Design the piece that joins two folding blades to a motor turning at up to 3,600 rpm. The motor offers an 8 mm shaft end that stands 4 mm proud, and four M3 threads on an 18 mm circle. Each blade pivots 24 mm from the shaft on a 6.15 mm long bush held by an M4 screw; its root is 5 mm thick and 20 mm wide, between two washers of 18 × 0.5 mm. A 10 × 1.5 mm O-ring under the lower washer gives friction, and a 3 mm strap closes the stack from above. Each blade pulls outward with 1.1 kN, and the motor's peak torque is 2.8 N m. The blades must swing at least 72° either way for stowing. It runs in water spray; 360 are needed a year.

Balance decides the process: the bore, screw holes and both blade seats are milled in one set-up, so the pivots stay true to the shaft. The material is 6061-T6.

The base is 66 mm long and 6 mm thick. If it carried a blade's whole pull without the strap, the section at the pivot would see 1,100 N / 98 mm² = 11 MPa of tension. The blade pulls 6.3 mm above the middle of that section, whose modulus is 90 mm³, so bending adds 1,100 × 6.3 / 90 = 77 MPa. The sum of 88 MPa is about a third of the alloy's yield strength of 275 MPa.

A 26 mm square block in the middle rises 6.15 mm above the base, level with the bushes, so the strap lies flat on all three. Its 3 mm corners stop the blade necks at about 95°, past the 72° needed.

The four screw heads sink 5 mm into the block. Peak torque loads each screw with 2.8 / (4 × 0.009) = 78 N. A groove 1.05 mm deep at each pivot leaves the O-ring squeezed by 20% once the bush's 0.15 mm of play is taken up.

CAD program (build123d, mm):

```python
"""Hub."""

from math import cos, radians, sin
from build123d import *

CLEAR = {3: 3.4, 4: 4.5, 5: 5.5}  # clearance holes
LEAD_IN = 0.5
SHAFT_D = 8
BLADE_PIVOT = 24
ROOT_T = 5
HUB_L, HUB_END_W, HUB_T, HUB_BLOCK, HUB_BLOCK_R, HUB_PCD, HUB_SINK = 66, 16, 6, 26, 3, 18, (6, 5)
WASHER_T = 0.5
BLADE_PLAY = 0.15
O_GROOVE = (11.5, 2, 1.05)
UP = (Align.CENTER, Align.CENTER, Align.MIN)


def polar(angle, r, across=0):
    """The point r out along a ray, and `across` to its left."""
    a = radians(angle)
    return r * cos(a) - across * sin(a), r * sin(a) + across * cos(a)


def quartered(corners):
    """A whole outline from the corners of its first quadrant."""
    half = [*corners, *[(-x, y, r) for x, y, r in corners[::-1]]]
    return [*half, *[(x, -y, r) for x, y, r in half[::-1]]]


def outline(corners):
    """A face through corners (u, v) or (u, v, radius)."""
    with BuildSketch() as face:
        Polygon(*[c[:2] for c in corners], align=None)
        for radius in sorted({c[2] for c in corners if len(c) > 2}):
            spots = [Vector(c[:2]) for c in corners if c[2:] == (radius,)]
            fillet([v for v in face.vertices() if any((Vector(v) - spot).length < 1e-6 for spot in spots)], radius)
    return face.sketch


HUB_HOLES = [polar(a, HUB_PCD / 2) for a in (45, 135, 225, 315)]
BLADE_PIVOTS = [(BLADE_PIVOT, 0), (-BLADE_PIVOT, 0)]
BLADE_GAP = ROOT_T + 2 * WASHER_T + BLADE_PLAY


def hub_plan():
    return outline(quartered([(HUB_L / 2, HUB_END_W / 2, 6), (HUB_BLOCK / 2 + 2, HUB_BLOCK / 2, 10)]))


def hub_block():
    return outline(quartered([(HUB_BLOCK / 2, HUB_BLOCK / 2, HUB_BLOCK_R)]))


with BuildPart() as hub:
    extrude(hub_plan(), HUB_T)
    extrude(hub_block(), HUB_T + BLADE_GAP)
    with Locations(*[(x, y, HUB_T + BLADE_GAP) for x, y in HUB_HOLES]):
        CounterBoreHole(CLEAR[3] / 2, HUB_SINK[0] / 2, HUB_SINK[1])
    with Locations(*BLADE_PIVOTS):
        Hole(4 / 2)
    with BuildSketch(Plane.XY.offset(HUB_T)):
        with Locations(*BLADE_PIVOTS):
            Circle((O_GROOVE[0] + O_GROOVE[1]) / 2)
            Circle((O_GROOVE[0] - O_GROOVE[1]) / 2, mode=Mode.SUBTRACT)
    extrude(amount=-O_GROOVE[2], mode=Mode.SUBTRACT)
    Hole(SHAFT_D / 2)
    Cone(SHAFT_D / 2 + LEAD_IN, SHAFT_D / 2, LEAD_IN, align=UP, mode=Mode.SUBTRACT)

result = hub.part
```
